- Draws a module's terminal flange onto a bus bar, and stays with the module when undone.
- Distances count backwards from the flange's front face.
- Flange: 2.5 thick, with an upright slot 5 wide whose flanks carry traces of an M6 thread. They must hold the screw square while the module is plugged in.
- Bus bar: 2.5 to 12.5, with a clearance hole. An M6 nut sits behind it, with 15 free beyond.
- The screw must never be in the flange's thread and the nut's at once, and must float in the slot when tight.
- A conical washer under the head is 2 high before it is loaded and 14 across.
- Tightened to 5 N·m from the front, by nut driver or flat screwdriver.
- 3,000 a year.

Two threads in line would jam, so the screw's own thread has to be shorter than the bar is thick. I make it 9.3 mm long with its run-out, against 10. Ahead of it the shank drops to a 4.4 mm waist, which floats in the 5 mm slot once the thread has passed through.

Unloaded washer, flange and bar add up to 14.5 mm under the head. The full thread ends at 20.5, so at least 6 mm of it is in the nut. A 3.5 mm cone beyond that finds the nut.

The waist is the weak section. At 5 N·m the pull is about 5,000 / (0.2 × 6) = 4.2 kN, or 275 MPa. With the whole torque added as twist it reaches about 590 MPa. Tempered 42CrMo4 bar bears some 900, so the screw is turned from that with no later hardening, then zinc plated.

The head is milled to an 11 mm hexagon with a 1.5 mm slot for either tool, above a 13.6 mm collar for the washer.

The model, in CadQuery:

```python
"""Captive screw. z counts from under its head, not from the flange; the point is down, so -z is the brief's backwards."""

import math

import cadquery as cq

LOCK_D = 6
LOCK_L = 24
SHOULDER_L, WAIST_D, WAIST_END, POINT_L, POINT_D = 0.6, 4.4, 12, 3.5, 0.6
HEAD_AF, HEAD_H, HEAD_CHAMFER, COLLAR_D, COLLAR_T, SLOT_W, SLOT_DEPTH = 11, 6.4, 0.5, 13.6, 1.3, 1.5, 2


def turned(*profile):
    """A body of revolution through (radius, z)."""
    return cq.Workplane("XZ").polyline(profile).close().revolve(360, (0, 0), (0, 1))


def captive_screw_profile():
    """(radius, z) from the point to the top of the head."""
    run_out, corner = (LOCK_D - WAIST_D) / 2, HEAD_AF / 3 ** 0.5 + 0.05
    return [(POINT_D / 2, -LOCK_L), (LOCK_D / 2, POINT_L - LOCK_L), (LOCK_D / 2, -WAIST_END - run_out),
            (WAIST_D / 2, -WAIST_END + run_out), (WAIST_D / 2, -SHOULDER_L - run_out), (LOCK_D / 2, -SHOULDER_L), (LOCK_D / 2, 0),
            (COLLAR_D / 2, 0), (COLLAR_D / 2, COLLAR_T), (corner, COLLAR_T), (corner, HEAD_H - HEAD_CHAMFER), (HEAD_AF / 2 - 0.1, HEAD_H)]


hexagon = [
    (HEAD_AF / 3 ** 0.5 * math.cos(math.radians(a)), HEAD_AF / 3 ** 0.5 * math.sin(math.radians(a)))
    for a in range(0, 360, 60)
]
around_hexagon = (
    cq.Workplane("XY", origin=(0, 0, COLLAR_T))
    .circle(COLLAR_D / 2)
    .polyline(hexagon)
    .close()
    .extrude(HEAD_H)
)
slot = cq.Workplane("XY", origin=(0, 0, HEAD_H)).rect(SLOT_W, COLLAR_D).extrude(-SLOT_DEPTH)

result = (
    turned((0, -LOCK_L), *captive_screw_profile(), (0, HEAD_H))
    .cut(around_hexagon)
    .cut(slot)
)
```
